- Front half of a sleeve that joins, locks and earths two busbar casings. 3,000 a year.
- Datums: joint middle (x), casing front (y, rearward), mid-height (z, up).
- Casings: 92 mm high, front 77 high, steps at y 13.5. They enter from both ends and meet at x 0.
- Earth straps, 1 mm thick and 79.6 high over their sides, lie on the casing fronts from x ±71.5 to ±90.5. Their feet, at x ±88.5 to ±94.5, lie over the casings' steps and reach forward to y 12.2.
- Captive M4 screws at x ±78, z ±33.5, in retainers with 6.06 mm knurls; 2 Nm each.
- Dust seals at x ±88: 4 wide, 2.35 thick, squeezed 0.35 on the straps; nubs 3 wide at z 0 and ±34.
- Rear half: 96 mm high inside, reaching forward to y 8.
- The fitter should see the catches at x ±42 above and ±20 below, about 35 mm from mid-height.
- Earth fault: 1.4 kA for one second. Indoors; the sleeve may let water in and drain.

Screws must draw this cover flat onto two earth straps, so its front lies 1 mm off the casings, at the straps' height. It is pressed from a laser-cut blank of 0.8 mm galvanised DX51D, which avoids a blanking die at 3,000 a year. Paint is kept off the contact faces.

- **Earth path:** between the straps more than 100 mm² of steel remains, so a fault gives under 1,400 / 100 = 14 A/mm² for one second.
- **Sides:** 96 mm over the outside, they fit within the rear half and lap it for spot welding.
- **Beads:** 2 mm deep at x ±88, they house the dust seals, whose nubs button through slots.
- **Mouths:** the last 4.7 mm flare at 14 degrees, opening 1.2 mm a side to lead a casing in.
- **Retainer holes:** 6 mm, for a press fit on the 6.06 mm knurls. They are drilled and reamed in a jig after pressing, so that they line up with the casings' nuts.
- **Sight slots:** four, 10 x 4.2 mm, show the catches.

The part in build123d (millimetres):

```python
"""Joint cover. Here y = 0 lies 18 mm behind the casings' front; x and z start at the brief's datums."""

from math import cos, radians, sin, tan
from build123d import *

DEPTH = 27.5
BACK = 9.5
WEB = BACK - DEPTH
SHEET = 0.8
KEYS = [(42, 1), (20, -1)]
STRAP_T = 1
FORK_X = 76
FORK_Z = 26.5
NUT_X = 78
NUT_Z = 33.5
COVER_X, COVER_WEB, COVER_SHOULDER, COVER_STEP, COVER_TOP, COVER_EDGE = 99, WEB - STRAP_T, 40.5, -6.3, 47.2, 6.5
RAIL_Z = 51.2
BEAD_X, BEAD_W, BEAD_H, BEAD_SIDE, BEAD_SLOPE, PRESS_R, TRIM = 88, 4, 2, 1.5, 50, 2.4, 20
LEDGE_X, LEDGE_H = 78, 1.2  # a strip along each step, pressed forward between the beads
MOUTH_ANGLE = 14
NUBS = [(-34, 5.5), (0, 7), (34, 5.5)]
NUB_W = 3
SIGHT_L, SIGHT_H, SIGHT_Z = 10, 4.2, 36.5
END_NOTCHES, END_NOTCH_L, END_NOTCH_H = [(-1, 10), (-1, -14), (1, 20.5), (1, -3.5)], 4, 7
RETAINER_HOLE = 6
NUTS = [(i * NUT_X, j * NUT_Z) for i in (-1, 1) for j in (1, -1)]
PEEPS, PEEP_D = [(i * FORK_X, j * FORK_Z) for i in (-1, 1) for j in (1, -1)], 1.5
SIDES = (1, -1)


def across(x):
    """The plane (y, z) at x; it faces right."""
    return Plane.YZ.offset(x)


def upright(y):
    """The plane (x, z) at y; it faces the front."""
    return Plane.XZ.offset(-y)


def both_sides(half):
    return [(u, -v) for u, v in reversed(half)] + half


def beaded_form(section, skin):
    """The solid within a pressing's inside (skin 0) or outside: a plain middle, then a bead and a flared mouth at each end."""
    def outline(x, **form):
        with BuildSketch(across(x)) as sketch:
            Polygon(both_sides(section(**form)), align=None)
            fillet(sketch.vertices(), PRESS_R)
            if skin:
                offset(amount=skin)
        return sketch.sketch

    root_r, crest_r, slope = PRESS_R + SHEET - skin, PRESS_R + skin, radians(BEAD_SLOPE)
    run, rise = (root_r + crest_r) * sin(slope), (root_r + crest_r) * (1 - cos(slope))
    flank = [(run - root_r * sin(a), root_r * (1 - cos(a)) / rise) for a in (0, slope / 2, slope)]
    flank += [(crest_r * sin(a), 1 - crest_r * (1 - cos(a)) / rise) for a in (slope / 2, 0)]
    outlines = [outline(BEAD_X - BEAD_W / 2 - x, bead=bead) for x, bead in flank]
    middle, throat = outline(LEDGE_X, ledge=LEDGE_H), BEAD_X + BEAD_W / 2 + run
    mouth = [outline(throat), outline(throat + TRIM, flare=TRIM * tan(radians(MOUTH_ANGLE)))]
    with BuildPart() as form:
        loft(outlines)
        extrude(outlines[-1], BEAD_W / 2, dir=(1, 0, 0))
        mirror(about=across(BEAD_X))
        loft(mouth)
        loft([middle, outlines[0]])
        extrude(middle, LEDGE_X, dir=(-1, 0, 0))
        mirror(about=Plane.YZ)
    return form.part


def cover_section(bead=0, flare=0, ledge=0):
    out, shoulder, top = bead * BEAD_H + flare, COVER_SHOULDER + bead * BEAD_SIDE + flare, COVER_TOP + flare
    step = COVER_STEP - out - ledge
    return [(COVER_WEB - out, shoulder), (step, shoulder), (step, top), (COVER_EDGE + TRIM, top)]


SIGHTS = [(end * x, side * SIGHT_Z) for x, side in KEYS for end in SIDES]

with BuildPart() as cover:
    add(beaded_form(cover_section, SHEET))
    add(beaded_form(cover_section, 0), mode=Mode.SUBTRACT)
    with BuildSketch(upright(COVER_EDGE)):
        Rectangle(2 * COVER_X, 2 * RAIL_Z)
        with Locations([(end * COVER_X, z) for end, z in END_NOTCHES]):
            Rectangle(2 * END_NOTCH_L, END_NOTCH_H, mode=Mode.SUBTRACT)
        with Locations(SIGHTS):
            Rectangle(SIGHT_L, SIGHT_H, mode=Mode.SUBTRACT)
        with Locations(NUTS):
            Circle(RETAINER_HOLE / 2, mode=Mode.SUBTRACT)
        with Locations(PEEPS):
            Circle(PEEP_D / 2, mode=Mode.SUBTRACT)
        for z, length in NUBS:
            with Locations([(end * BEAD_X, z) for end in SIDES]):
                SlotOverall(length, NUB_W, rotation=90, mode=Mode.SUBTRACT)
    extrude(amount=2 * DEPTH, mode=Mode.INTERSECT)

result = cover.part
```
